We want one shaft that serves all four output drives of a service robot: two wheels and two shoulders. That makes four a year.

Measure from the inboard face of the inboard bearing, outward positive. Two 6201 bearings (12 x 32 x 10) sit at 0 to 10 and 29 to 39. The wheel or the arm's hub has a 12 mm bore with a 4 mm keyway, from 43 to 83, and is held on by an M5 screw and a washer.

Inboard, the wheel's coupling has a keyed 12 mm bore from -13 to -31.5, where its spider begins. The shoulder's coupling bore runs from -17 to -42. Between it and the bearing sit a keyed spacer and disc, 15.9 mm long together.

Torque reaches 9.5 N m. The hardest case is a visitor leaning on an arm: 250 N across the shaft at 195. A separate stop takes the twist of that lean. Indoors, dry.

Bending from the lean settles the material. At the hub's seat it is 250 N x 152 mm = 38 N m on a 12 mm section, about 226 MPa, and near 300 where the keyway starts. Mild steel would yield, so I turn it from heat-treated 42CrMo4.

A 16 mm collar from 39 to 43 parts the outer bearing from the hub. The bearing journal is 12.01 for a press fit. Both ends are 11.97, so hub, spacer and couplings slide on. A clip groove, 9 mm at its root, holds the inner bearing from behind.

The inboard end stops at -31, half a millimetre short of the wheel coupling's spider, and still enters the shoulder's coupling by 14 mm. One 28 mm keyway there drives spacer, disc and coupling together. A second, equal one drives the hub. The outer end stops at 82, so the washer clamps the hub and not the shaft, and is tapped M5, 14 deep.

The part in FreeCAD (millimetres):

```python
"""Drive shaft. Z points outboard from a zero 3 mm outboard of the inboard bearing's inboard face: add 3 to get the brief's places."""

import FreeCAD as App
import Part
from FreeCAD import Vector

SHAFT_D, SHAFT_PLAY, SHAFT_START = 12, 0.03, -34
JOURNAL = 0.01
HOUSING_L = 36
SPIGOT_L = 3
COLLAR_D, SEAT_Z, SEAT_L = 16, 40, 40  # the wheel or the arm's hub sits from SEAT_Z on
KEY_W, KEY_DEPTH, HUB_KEY, COUPLING_KEY = 4, 2.5, (28, SEAT_Z + 18), (28, -19)  # DIN 6885 A 4 x 4: length, place of the middle
CLIP_GROOVE, CLIP_T = 9, 1.1  # DIN 6799


def turned(*profile):
    """Revolves the outline (diameter, z) about Z."""
    points = [Vector(d / 2, 0, z) for d, z in profile]
    section = Part.Face(Part.makePolygon(points + points[:1]))
    return section.revolve(Vector(0, 0, 0), Vector(0, 0, 1), 360)


def blind(z, d, depth, core):
    """A tapped hole at its major diameter, with the drill's run-on below it."""
    thread = Part.makeCylinder(d / 2, depth + 1, Vector(0, 0, z - depth))
    run_on = Part.makeCylinder(core / 2, depth + 5, Vector(0, 0, z - depth - 4))
    return thread.fuse(run_on)


def keyway(length, z):
    """A round-ended keyway on the +Y side, with its middle at z."""
    r, y = KEY_W / 2, SHAFT_D / 2 - KEY_DEPTH
    low, high = z - length / 2 + r, z + length / 2 - r
    a, b = Vector(-r, y, low), Vector(r, y, low)
    c, d = Vector(r, y, high), Vector(-r, y, high)
    outline = Part.Wire([
        Part.Arc(a, Vector(0, y, low - r), b).toShape(),
        Part.LineSegment(b, c).toShape(),
        Part.Arc(c, Vector(0, y, high + r), d).toShape(),
        Part.LineSegment(d, a).toShape(),
    ])
    return Part.Face(outline).extrude(Vector(0, 5, 0))


SHAFT_END, SEAT_D, JOURNAL_D = SEAT_Z + SEAT_L - 1, SHAFT_D - SHAFT_PLAY, SHAFT_D + JOURNAL
GROOVE_W, END_THREAD = CLIP_T + 0.05, 14
SHAFT = [(SEAT_D - 1.4, SHAFT_START), (SEAT_D, SHAFT_START + 0.7), (SEAT_D, -SPIGOT_L - GROOVE_W),
         (CLIP_GROOVE, -SPIGOT_L - GROOVE_W), (CLIP_GROOVE, -SPIGOT_L), (JOURNAL_D, -SPIGOT_L),
         (JOURNAL_D, HOUSING_L),
         (COLLAR_D, HOUSING_L), (COLLAR_D, SEAT_Z), (SEAT_D, SEAT_Z), (SEAT_D, SHAFT_END - 0.7), (SEAT_D - 1.4, SHAFT_END)]

part = turned((0, SHAFT_START), *SHAFT, (0, SHAFT_END))
for length, z in (HUB_KEY, COUPLING_KEY):
    part = part.cut(keyway(length, z))
part = part.cut(blind(SHAFT_END, 5, END_THREAD, 4.2))

result = part.removeSplitter()
Part.show(result)
```
